A small robot joint is stopped by a pin that a spring lifts 2.5 mm into a spoked wheel. A solenoid holds it down in normal running. Design the pin. All heights are from the top of the bearing plate.

- Guide: a 5.05 mm hole in the plate, from -7 to -1 mm, with a 6.8 mm recess above it for the spring.
- Spring: 5.4 mm inside, 6.2 mm outside, standing on the recess floor and 3.5 mm high with the pin held down.
- Wheel: from 5 to 7 mm, its spoke tips 1.6 mm from the pin's axis. It must spin free with the pin down and be caught with the pin up.
- Solenoid plunger: a 2 mm bore from 8 to 11 mm, with the pin down.

A caught spoke pushes sideways with 25 N, and harder if the wheel is still turning. 180 a year.

Three diameters on one axis do the work, so the pin is turned from 420 stainless, then hardened and ground because spokes strike it.

The 5 mm stem slides in the plate and carries the spring. It is 7 mm long below the plate's top, so it ends flush when down, and 3.2 mm of it is still guided when up. The 8 mm collar runs from 2.5 to 4.5 mm: the spring pushes under it, and it lies 0.5 mm below the wheel. Lifted by 2.5 mm, it stands exactly in the wheel's plane and reaches 2.4 mm past the spoke tips.

Above it a neck of 1.97 mm passes the tips with 0.6 mm to spare and is glued into the plunger. The 25 N bend the stem with at most 25 × 7 = 175 Nmm, which is 14 MPa.

The model, in CadQuery:

```python
"""Brake pin."""

import cadquery as cq

PIN_STEM = 7
STAR_LIFT = 5
PIN_D = 5
PIN_COLLAR = 8
PIN_NECK = 2
SPRING_SEAT = 1
SPRING_FITTED = 3.5

# Drawn released, its stem as long as the plate is thick; set, its collar stands between the star's spokes.
collar, neck = SPRING_FITTED - SPRING_SEAT, (PIN_NECK - 0.03) / 2
collar_top = STAR_LIFT - 0.5

result = (
    cq.Workplane("XY", origin=(0, 0, -PIN_STEM))
    .circle(PIN_D / 2)
    .extrude(PIN_STEM + collar)
    .faces("<Z").edges().chamfer(0.3)
    .faces(">Z").workplane()
    .circle(PIN_COLLAR / 2)
    .extrude(collar_top - collar)
    .faces(">Z").edges().chamfer(0.3)
    .faces(">Z").workplane()
    .circle(neck)
    .extrude(11 - collar_top)
    .faces(">Z").edges().chamfer(0.2)
)
```
